- Job: back the upright seam on each side of a robot's base, where the screwed-on front shell meets a removable rear hatch. It keeps the two skins flush when somebody's foot or a chair pushes on them.
- Both shells are 3 mm ABS. The seam lies at y = 0.
- Heights are from the floor. The shells' inside is 269.5 mm from the centreline at 80 mm up, and 238 mm at 290 mm up. Between them it curves by about 3 degrees.
- A ledge inside the front shell ends at 76 mm. A deck begins at 294 mm, and the body's hem at 298 mm.
- The hatch comes off rearward and must stay free.
- Dry inside, mopped floor outside. 400 a year, two per robot.

No strip may be bonded to both shells, because the hatch has to leave. So this one is bonded to the front shell over half its width and the other half reaches behind the hatch as a stop. At 24 mm wide, each side gets 12 mm.

Alone, the strip would stop only the hatch: a push on the front shell would take the strip inward with it, and nothing would keep the skins flush. So I ask the hatch's designer for three ABS lugs on each side, 30 mm tall and 4 mm thick, with their middles 100, 185 and 270 mm up. Each is bonded to the inside of the hatch over 20 mm, starting 1 mm behind the strip's rear edge. From there it steps inward and reaches 13 mm forward, to the seam, with 0.3 mm of play behind the strip. A push on the front shell then presses the strip against the lugs, and the hatch takes it. The lugs slide off the strip as the hatch leaves rearward.

With 100 N at its tip, a lug is stressed to 100 x 13 / (30 x 4² / 6) = 16 MPa, and ABS bears about 40. In the 55 mm between two lugs, the front shell and the strip have to hold by their own stiffness.

I use ABS like the shells, so one adhesive suits both. At 1.5 mm the strip is thin enough to be pressed into the adhesive and follow the shell where the formed wall varies.

The flank is almost straight, so one gentle hot bend is enough: flat at each end and rolled between. The outline is a plain rectangle, cut on a guillotine: under a laser, ABS melts at the edge and gives off poisonous fumes.

The strip runs from 80 to 290 mm. That leaves 4 mm above the ledge and stops it short of the deck, so neither has to be notched. It is symmetrical about the seam, and the same piece turned round fits the other side.

The model, in CadQuery:

```python
"""Base strip."""

import math
import cadquery as cq

WALL = 3
DRAFT = 1.5
BOND = 0.1  # bond line
FIGURE = [
    (0, 283, 243, 225, 2.7, 2.7),
    (170, 261, 232, 212, 2.7, 2.7),
    (380, 225, 202, 186, 2.6, 2.6),
    (580, 185, 160, 150, 2.5, 2.5),
    (760, 141, 112, 110, 2.4, 2.4),
    (860, 117, 89, 89, 2.3, 2.4),
    (925, 106, 87, 82, 2.4, 2.6),
    (970, 112, 102, 84, 2.6, 3),
    (1006, 124, 125, 87, 2.8, 3.6),
    (1041, 137, 145, 87, 2.9, 4.2),
    (1080, 152, 152, 87, 2.9, 4.5),
    (1110, 163, 146, 87, 2.8, 4.5),
    (1143, 173, 125, 87, 2.7, 4.5),
    (1177, 180, 98, 87, 2.7, 4.5),
    (1210, 178, 73, 80, 2.6, 4),
    (1230, 163, 61, 69, 2.5, 3.4),
    (1243, 122, 56, 60, 2.3, 2.6),
    (1255, 74, 54, 56, 2.1, 2.1),
    (1275, 55, 54, 54, 2, 2),
    (1310, 55, 54, 54, 2, 2),
]
FORMER_T = 6
STRIP_W, STRIP_T = 24, 1.5  # a thin strip, pressed into the adhesive, laps each seam from inside
CHASSIS_Z, CHASSIS_T = 65, 5
CHASSIS_TOP = CHASSIS_Z + CHASSIS_T
TOP_Z = 298


def blend(rows):
    """A curve through the rows that never overshoots them, as a function of the way along it, and its length."""
    steps = [math.hypot(*sorted(abs(v - u) for u, v in zip(a, b))[-2:]) for a, b in zip(rows, rows[1:])]
    rates = [[(v - u) / h for u, v in zip(a, b)] for a, b, h in zip(rows, rows[1:], steps)]
    slopes = [rates[0], *([2 * p * q / (p + q) if p * q > 0 else 0 for p, q in zip(a, b)] for a, b in zip(rates, rates[1:])), rates[-1]]

    def row(s):
        k = 0
        while k < len(steps) - 1 and s > steps[k]:
            s, k = s - steps[k], k + 1
        t, h = s / steps[k], steps[k]
        return [(1 + 2 * t) * (1 - t) ** 2 * a + t * (1 - t) ** 2 * h * p + t * t * (3 - 2 * t) * b + t * t * (t - 1) * h * q
                for a, b, p, q in zip(rows[k], rows[k + 1], slopes[k], slopes[k + 1])]

    return row, sum(steps)


def solve(function, value, low, high):
    """Where a rising function has that value."""
    for _ in range(26):
        middle = (low + high) / 2
        low, high = (middle, high) if function(middle) < value else (low, middle)
    return middle


def half_oval(a, width, depth, fullness):
    """A point of a half section that leans in from its parting by the draft, and runs on past it."""
    c, s = math.cos(a), math.sin(a)
    r = (abs(c) ** fullness + max(s, 0) ** fullness) ** (-1 / fullness)
    return (width - math.tan(math.radians(DRAFT)) * depth * r * s) * r * c, depth * r * s


def outward(surface, s, a):
    return (surface(s, a + 0.01) - surface(s, a - 0.01)).cross(surface(s + 0.5, a) - surface(s - 0.5, a)).normalized()


def beneath(surface, s, a, depth):
    return surface(s, a) - outward(surface, s, a) * depth


figure_row, FIGURE_L = blend(FIGURE)


def figure(side):
    """The front (-1) or the back (1) of base, skirt and torso."""
    def surface(s, a):
        z, width, front, back, full_front, full_back = figure_row(s)
        x, y = half_oval(a, width, *((front, full_front) if side < 0 else (back, full_back)))
        return cq.Vector(side * x, side * y, z)
    return surface


def at_height(z):
    return solve(lambda s: figure_row(s)[0], z, 0, FIGURE_L)


def figure_seam(s):
    """Where the edges of a strip meet the inside of the figure's left flank, in x and z."""
    def edge(side):
        a = solve(lambda a: abs(figure(side)(s, a).y), STRIP_W / 2, 0, 1)
        p = beneath(figure(side), s, a, WALL + BOND)
        return cq.Vector(abs(p.x), p.z)

    return min(edge(1), edge(-1), key=lambda p: p.x)


def figure_strip(low, high):
    """A seam strip to the left of the seam: flat where it touches at both heights, and rolled between."""
    stations = [at_height(low), at_height(high)]
    p, q = [figure_seam(s) for s in stations]
    u, v = [(figure_seam(s + 0.5) - figure_seam(s - 0.5)).normalized() for s in stations]
    corner = p + u * ((q - p).cross(v).z / u.cross(v).z)

    # the bend turns left, so the seam side has the outside radius
    slope = math.tan(u.getAngle(v) / 2)
    leg = min((corner - p).Length, (corner - q).Length) - STRIP_T
    inside = int(leg / slope - STRIP_T)
    outside = inside + STRIP_T

    m, n = cq.Vector(-u.y, u.x), cq.Vector(-v.y, v.x)
    middle = (m + n).normalized()
    start, end = corner - u * (outside * slope), corner + v * (outside * slope)
    centre = start + m * outside
    inner_start, inner_end = start + m * STRIP_T, end + n * STRIP_T
    inner_p, inner_q = p + m * STRIP_T, q + n * STRIP_T

    return (
        cq.Workplane("XZ")
        .moveTo(p.x, p.y)
        .lineTo(start.x, start.y)
        .threePointArc(centre - middle * outside, end)
        .lineTo(q.x, q.y)
        .lineTo(inner_q.x, inner_q.y)
        .lineTo(inner_end.x, inner_end.y)
        .threePointArc(centre - middle * inside, inner_start)
        .lineTo(inner_p.x, inner_p.y)
        .close()
        .extrude(STRIP_W / 2, both=True)
    )


result = figure_strip(CHASSIS_TOP + FORMER_T + 4, TOP_Z - 8)
```
